Two of these, one on each side, limit a tiller's swivel to 90° each way. Take the swivel axis at the top of the steel mounting plate as datum, x forward.

At full swing a lug, 20 wide, points straight out sideways and moves rearward. It reaches 56 from the axis and occupies heights 50 to 58. Its rear face must come to rest at x −10. The tiller's yoke passes over the stop at height 58.8. Inboard, a round flange of 44 radius lies on the plate and the spindle's head turns at 38 radius. A plastic deck at height 40 to 43 leaves a slot over each stop, from x −32 to −8.5 and y 45.5 to 58.5.

A hand pull of 300 N acts 393 from the axis. 400 pieces a year, used indoors.

The pull makes 118 N m. The lug touches at about 51.5 mm from the axis, so the stop takes 2.3 kN near its top, pushing rearward.

That calls for a buttress: an upright front face at x −10 and a back that slopes from 12 mm deep at the top to 36 at the foot. Bending grows towards the plate and the depth grows with it, so the stress peaks at only about 60 MPa. The slope also lets the stop rise through the deck's slot, while the long foot stays below it.

It is laser cut from 10 mm S235 and welded to the plate by its foot. The 10 mm run from y 47 to 57, 4 mm clear of the flange and with 1.5 mm to each side of the slot. At 57 high it meets 7 of the lug's 8 mm and stays 1.8 mm below the yoke.

CAD program (CadQuery, mm):

```python
"""Swivel stop. x = 0 is its front face, 10 behind the swivel axis; y = 0 is the middle of its thickness, 52 to the side of that axis; z = 0 is the top of the mounting plate."""

import cadquery as cq

COLUMN_TOP = 570
TILLER_PLATE_T = 10
HOUSING_H = 58
TILLER_PLATE_TOP, SPINDLE_TOP = COLUMN_TOP + TILLER_PLATE_T, COLUMN_TOP + HOUSING_H + 10
SWIVEL_STOP_T = 10

height = SPINDLE_TOP - 1 - TILLER_PLATE_TOP
plate = (
    cq.Workplane("XZ")
    .polyline([(-36, 0), (0, 0), (0, height), (-12, height)])
    .close()
    .extrude(SWIVEL_STOP_T / 2, both=True)
    .faces(">Z")
    .edges("<X")
    .fillet(4)
)

result = plate
```
